This part carries one wheel's motor and bearing and lines the fender above the tyre. The same piece, turned round, serves the other side: 60,000 a year. Datum: floor under the middle of the axle, y outward, axle at z 49.

- Gearmotor: 20 across, face at y 65, pilot 7, two M2.5 × 6 screws 15 apart, 4.5 of thread.
- Bearing 6802, 15 × 24 × 5, from y 80 to 85.
- Tyre 98 across, y 76 to 89; its hub's cup, 30.2 inside, turns round the bearing's carrier.
- Lower shell: level seam at z 56, with posts for 2.9 screws at (±18, 38) and (±18, 60). Its wall, y 65.5 to 68, has a slot 30.4 wide from the seam down to z 33.2.
- Upper shell: presses down 3.5 above the seam at (±57.7, 82), one screw each; fender's inner face at y 89.5.

A leaning pet puts 100 N on the wheel. Hair gets in.

The 100 N should not bend the motor's shaft, so the bearing takes it, and the housing brings it to the shells close to the tyre's plane. Two feet, 3.5 mm thick, are clamped at y 82, only half a millimetre from the bearing's middle. A saddle of the same thickness takes the four screws inboard.

It is injection moulded in PC-ABS, because arch, motor mount and bearing seat then come as one piece. One slide forms the arch, stub and seat; the opposite one forms the motor's tunnel.

The stub is 28 mm across at its mouth, which leaves about 1.1 mm inside the turning cup: a long narrow gap against hair. The seat is 23.92 mm, a light press, and ends at a shoulder with a 22 mm bore. The motor bolts to a 3 mm wall in the slot, so its 6 mm screws enter 3 mm of thread. The arch has a radius of about 51.5, 2.5 clear of the tyre.

The part in CadQuery (millimetres):

```python
"""Wheel housing. The left one: it lines the fender and carries motor and bearing. Four screws hold its saddle, and its feet are clamped between the shells in the tyre's plane."""

import math
import cadquery as cq

WALL, INNER_WALL, RIB = 2.5, 2, 1.4  # shells, inner mouldings, ribs
RIB_DRAFT = 0.75
LARGE, SMALL = 2.9, 2.2  # thread-forming screws
PASSAGE = {LARGE: 3.2, SMALL: 2.5}
AXLE_Z = 49
SEAM_Z = 56
FENDER_Y = 92
ARCH_R = 51.5
WELL_Y = 68  # back wall of the wheel wells
FENDER_SCREWS = [(x, y) for x in (-57.7, 57.7) for y in (-82, 82)]
TYRE_Y = 76
TYRE_W = 13
BEARING_D = 24
BEARING_W = 5
BEARING_Y = TYRE_Y + (TYRE_W - BEARING_W) / 2
BEARING_PRESS = 0.08
STUB_R = 14
SHOULDER_R = 11
TONGUE_X = 15
TONGUE_Z = 33.5
MOTOR_Y = 65
MOTOR_PILOT = 7
MOTOR_SCREWS = [(-7.5, 0), (7.5, 0)]
CLAMP_X = 18
CLAMP_Y = (38, 60)
SADDLE_Y = 33.5
SADDLE_T = 3.5
TUNNEL_X, TUNNEL_Z, FOOT_W = 10.4, 59.9, 9


def tan(angle):
    return math.tan(math.radians(angle))


CLAMP_SCREWS = [(x, side * y) for side in (-1, 1) for y in CLAMP_Y for x in (-CLAMP_X, CLAMP_X)]


def holes(places, mouth, end, d, lead=0.3):
    """Cored holes with a lead-in at the mouth."""
    way = math.copysign(1, end - mouth)
    outline = [(0, mouth), (d / 2 + lead, mouth), (d / 2, mouth + way * lead), (d / 2, end), (0, end)] if lead else [(0, mouth), (d / 2, mouth), (d / 2, end), (0, end)]
    hole = turned(outline).val()
    return cq.Workplane("XY").pushPoints(places).eachpoint(lambda place: hole.moved(place))


def rib(x0, x1, y0, y1, root, tip, draft=RIB_DRAFT):
    """A rib or pad of these sizes at its tip, thicker toward the root."""
    length, width, high, way = abs(x1 - x0), abs(y1 - y0), abs(tip - root), math.copysign(1, tip - root)
    grown = high * tan(draft)
    plane = cq.Plane(((x0 + x1) / 2, (y0 + y1) / 2, root), (1, 0, 0), (0, 0, way))
    return cq.Workplane(plane).rect(length + 2 * grown, width + 2 * grown).extrude(high, taper=draft)


def turned(outline):
    """A solid of revolution about Z from (radius, height) corners."""
    return cq.Workplane("XZ").polyline(outline).close().revolve(360, (0, 0, 0), (0, 1, 0))


def on_axle(shape):
    """Lays what was drawn about Z onto the axle, its heights running to the left."""
    return shape.rotate((0, 0, 0), (1, 0, 0), -90).translate((0, 0, AXLE_Z))


def beyond(origin, normal):
    """The room on the normal's side of a plane that runs along X."""
    return cq.Workplane(cq.Plane(origin, (1, 0, 0), normal)).rect(400, 400).extrude(200)


def motor_tunnel():
    """The room round the left gearbox, up to the face that it is screwed to."""
    return on_axle(rib(-TUNNEL_X, TUNNEL_X, AXLE_Z - TUNNEL_Z, AXLE_Z - TONGUE_Z + 2, SADDLE_Y - 18, MOTOR_Y))


end, back, roof, cheek = FENDER_Y - WALL - 1.2, WELL_Y - WALL, TUNNEL_Z + WALL, TUNNEL_X + WALL
seat, mouth = (BEARING_D - BEARING_PRESS) / 2, BEARING_Y + BEARING_W  # bearing 6802, pressed in against a shoulder
feet = [(x, y) for x, y in FENDER_SCREWS if y > 0]

housing = (
    on_axle(turned([(0, back - 1), (ARCH_R + INNER_WALL, back - 1), (ARCH_R + INNER_WALL, end), (ARCH_R + 0.35, end), (ARCH_R, WELL_Y), (0, WELL_Y)]))
    .intersect(beyond((0, 0, SEAM_Z), (0, 0, 1)))
    .intersect(beyond((0, back, SEAM_Z), (0, 1, -tan(RIB_DRAFT))))
    .union(rib(-TONGUE_X, TONGUE_X, MOTOR_Y - 0.1, WELL_Y + 1, SEAM_Z + 1, TONGUE_Z).intersect(beyond((0, WELL_Y, 0), (0, -1, 0))))
    .union(on_axle(turned([(0, WELL_Y - 1), (STUB_R + 0.25, WELL_Y - 1), (STUB_R, mouth), (0, mouth)])))
    .union(rib(-CLAMP_X - 4.5, CLAMP_X + 4.5, SADDLE_Y, back + 1, SEAM_Z, SEAM_Z + SADDLE_T))
    .union(rib(-cheek, cheek, SADDLE_Y + 0.1, back + 1, SEAM_Z + 1, roof))
    .union(rib(-cheek, cheek, CLAMP_Y[0], back + 1, SEAM_Z + 1, TONGUE_Z + 1).intersect(beyond((0, CLAMP_Y[0] + 3, SEAM_Z), (0, 4, 5))))
)
for x in (RIB - cheek, cheek - RIB):  # gussets
    gusset = rib(x - RIB / 2, x + RIB / 2, SADDLE_Y + 1, back + 1, roof - 1, roof + 30)
    housing = housing.union(gusset.intersect(beyond((0, SADDLE_Y + 3, roof), (0, 1, -1))))
for x, y in feet:
    housing = housing.union(rib(math.copysign(ARCH_R + 0.6, x), x + math.copysign(3.6, x), y - FOOT_W / 2, y + FOOT_W / 2, SEAM_Z, SEAM_Z + SADDLE_T))
housing = (
    housing
    .cut(on_axle(turned([(0, WELL_Y), (SHOULDER_R - 0.15, WELL_Y), (SHOULDER_R, BEARING_Y), (seat, BEARING_Y), (seat, mouth - 0.4), (seat + 0.4, mouth), (0, mouth)])))
    .cut(motor_tunnel())
    .cut(on_axle(holes([(0, 0)], MOTOR_Y, WELL_Y, MOTOR_PILOT + 0.1, 0)))
    .cut(on_axle(holes(MOTOR_SCREWS, WELL_Y, MOTOR_Y, 2.8, 0)))
    .cut(holes([(x, y) for x, y in CLAMP_SCREWS if y > 0] + feet, SEAM_Z + SADDLE_T, SEAM_Z, PASSAGE[LARGE]))
)

result = housing
```
